- End stop and grip for the sliding handle of a bench vise, fitted after the handle has been put through its hole.
- Handle end: a rod 11.1 mm in diameter with a square shoulder, from which an M8 x 1.25 stud stands out 9.5 mm. The stud's first 1.25 mm is a plain neck, 7.2 mm across.
- The hole it must not enter is 11.5 mm wide. The handle often drops, so the part knocks against the hole's edge.
- The rod's other end carries a 20 mm ball; both ends should feel alike in the hand.
- A hand pushes sideways on it with 250 N.
- Make 20,000 a year, cheaply, for a damp garage.

Both ends should feel alike, so this is a 20 mm ball, far too large for the 11.5 mm hole. A flat is formed 8.3 mm from its centre, where the ball is 11.1 mm across. It meets the rod's shoulder edge to edge, with no step for the hand to catch on.

The M8 thread is 11.5 mm deep for a 9.5 mm stud, so the flat seats before the stud bottoms. The drill goes 13.5 mm deep plus its point and still leaves almost 3 mm of steel at the far side. A countersink, 9.7 mm wide at the flat, leads the stud in and makes room for its plain neck, which is wider than the 6.8 mm drilled hole.

The thread alone does not hold the ball for good: knocks and turning hands would work it loose, and the handle would fall out. So it is screwed on tight with thread locker, on threads free of grease, and the handle is left alone until the locker has set.

The ball is cold headed from C10C wire, which wastes little steel, then drilled and tapped in a jig and nickel plated.

The model, in OpenSCAD:

```openscad
// Handle ball, screwed on the rod's stud with thread locker.

$fn = 96;

HANDLE_D = 11.1;
BALL_D = 20;
STUD_D = 8;
BALL_DRILL = 6.8;
BALL_DRILLED = 13.5;
BALL_TAPPED = 11.5;
BALL_SINK = 9.7;
BALL_FLAT = sqrt(pow(BALL_D, 2) - pow(HANDLE_D, 2)) / 2;
eps = 0.01;

// A blind tapped hole, with the drill's point, up from z = 0.
module tapped(d, depth, drill, drilled) {
    rotate_extrude()
        polygon([
            [0, -eps],
            [d / 2, -eps],
            [d / 2, depth],
            [drill / 2, depth],
            [drill / 2, drilled],
            [0, drilled + drill / 2 / tan(59)]
        ]);
}

module ball() {
    difference() {
        sphere(d = BALL_D);
        translate([0, 0, -BALL_FLAT]) {
            translate([-BALL_D, -BALL_D, -BALL_D])
                cube([2 * BALL_D, 2 * BALL_D, BALL_D]);
            tapped(STUD_D, BALL_TAPPED, BALL_DRILL, BALL_DRILLED);
            translate([0, 0, -eps])
                cylinder(r1 = BALL_SINK / 2 + eps, r2 = 0, h = BALL_SINK / 2 + eps);
        }
    }
}

ball();
```
